On the outside of the robot's elbow a rubber cable, 14 mm thick, lies on a flat cover. Near the cover's edge it tends to lift as the elbow turns. Design the piece that keeps it down.

Two M4 nuts in the cover are yours, 22 mm apart; the first is the datum. Spacers 12 mm high and 8 mm across stand on them and carry your part. The cable crosses the line of the nuts 25 mm from the first one, on the side away from the second, about 16° off square.

Take 100 N as the worst tug, outward, at the cable. The part moves with the arm at up to 210°/s and stands in spatter. Its edges must not chafe the rubber. We fit one to each of 1,200 robots a year.

The spacers are 2 mm lower than the cable is thick, so a straight bar across them presses the rubber lightly and holds it. Nothing needs bending. I cut the bar by laser from 5052-H32 aluminium, tumble it so that its edges are kind to the cable, and paint it.

It is 78 × 16 × 4 mm, with 3 mm corners. The tug bends it at the first screw, where a 4.5 mm hole leaves 11.5 mm of width: 100 × 25 / (11.5 × 4² / 6) = 82 MPa, under half of what this alloy yields at.

The bar reaches 37 mm from the first hole toward the cable. That is 12 mm past the cable's middle, so the cable can't slip out from under the end. At the other end it runs 19 mm beyond the second hole.

The part in CadQuery (millimetres):

```python
"""Cable bar. The origin is the middle of its underside, which lies on the spacers. The first nut, the brief's datum, is at x = -2, and the cable crosses on the -x side, at x = -27."""

import cadquery as cq

CLEAR = {3: 3.4, 4: 4.5, 5: 5.5, 6: 6.6, 8: 9, 10: 11, 16: 18}
CABLE_BAR = (78, 16, 4)
BAR_SCREWS = [(-2, 0), (20, 0)]


length, width, thick = CABLE_BAR

result = (
    cq.Workplane("XY")
    .box(length, width, thick, centered=(True, True, False))
    .edges("|Z")
    .fillet(3)
    .cut(cq.Workplane("XY").pushPoints(BAR_SCREWS).circle(CLEAR[4] / 2).extrude(thick))
)
```
